- Guides the plunger of a breaker's trip magnet and insulates the bare coil from the iron inside it.
- Heights are from the outer face of the lower yoke leg, along the magnet's axis.
- Lower yoke leg: 1.5 mm thick, hole 7.9 mm. Upper leg: from 20.9 to 22.4.
- Coil: bore 8.0 mm, from 2.7 to 18.7.
- Core: 6.0 mm diameter, knurled, reaching down from the upper leg to 17.9; it is held here too. Below that it is 5.6 mm in diameter, down to 13.6.
- Plunger: 5.4 mm diameter, 10 long. At rest its lower end is at −0.6, pressed down with 6.6 N; it jumps up 4.2 mm and drops back.
- A case wall lies 1.8 mm below the lower leg.
- Heat up to about 110 °C. Flame-retardant. 400,000 a year.

One closed sleeve can guide the plunger, hold the core in line with it and insulate both. Glass-filled PBT keeps its size near hot copper and is injection moulded.

The sleeve is 7.8 mm outside at the bottom, and 0.5° of draft brings it to 7.4 at the top. The bore starts at 5.56 mm, which gives the plunger 0.16 mm of play, and opens upward to 5.9. Draft thus never pinches the moving part.

At the top, a straight seat of 5.98 mm grips 3 mm of the core. The wall there is only about 0.7 mm, the thinnest place: core and coil leave 1 mm between them, and the draft takes part of that.

A flange of 11 mm diameter and 1.6 mm thick bears under the lower yoke leg, 0.2 mm above the case wall. It closes the bore with a 1 mm floor, on which the plunger rests. The flange is gated and carries the parting line, away from the bore.

The model, in FreeCAD:

```python
"""Bobbin. Z runs up the magnet's axis; the outer face of the lower yoke leg lies at Z = 18.3."""

import math

import FreeCAD as App
import Part
from FreeCAD import Vector

DRAFT = 0.5
KNURL_PRESS = 0.02
YOKE_LOW = 18.3
YOKE_TOP = 40.7
YOKE_T = 1.5
BOBBIN_D = 7.8
CORE_D = 6
CORE_L = 8.8
PLUNGER_D = 5.4
PLUNGER_L = 10
PLUNGER_STROKE = 4.2


def layer(radius, root, tip, pocket=False, draft=None):
    """A disc, extruded from Z = root to Z = tip. Walls over 3 high get draft: a rib narrows toward its tip, a pocket widens."""
    height = abs(tip - root)
    way = Vector(0, 0, 1 if tip > root else -1)
    angle = DRAFT * (height > 3.01) if draft is None else draft
    if not angle:
        return Part.makeCylinder(radius, height, Vector(0, 0, root), way)
    change = height * math.tan(math.radians(angle))
    tip_radius = radius + change if pocket else radius - change
    return Part.makeCone(radius, tip_radius, height, Vector(0, 0, root), way)


PLUNGER_LOW = YOKE_TOP - CORE_L - PLUNGER_STROKE - PLUNGER_L
CORE_SEAT = YOKE_T + 3

bobbin = layer(5.5, YOKE_LOW, PLUNGER_LOW - 1)
bobbin = bobbin.fuse(layer(BOBBIN_D / 2, YOKE_LOW, YOKE_TOP - YOKE_T)).removeSplitter()
bobbin = bobbin.cut(layer(PLUNGER_D / 2 + 0.08, PLUNGER_LOW, YOKE_TOP - CORE_SEAT, pocket=True))
bobbin = bobbin.cut(layer((CORE_D - KNURL_PRESS) / 2, YOKE_TOP - CORE_SEAT, YOKE_TOP, pocket=True, draft=0))

result = bobbin.removeSplitter()
Part.show(result)
```
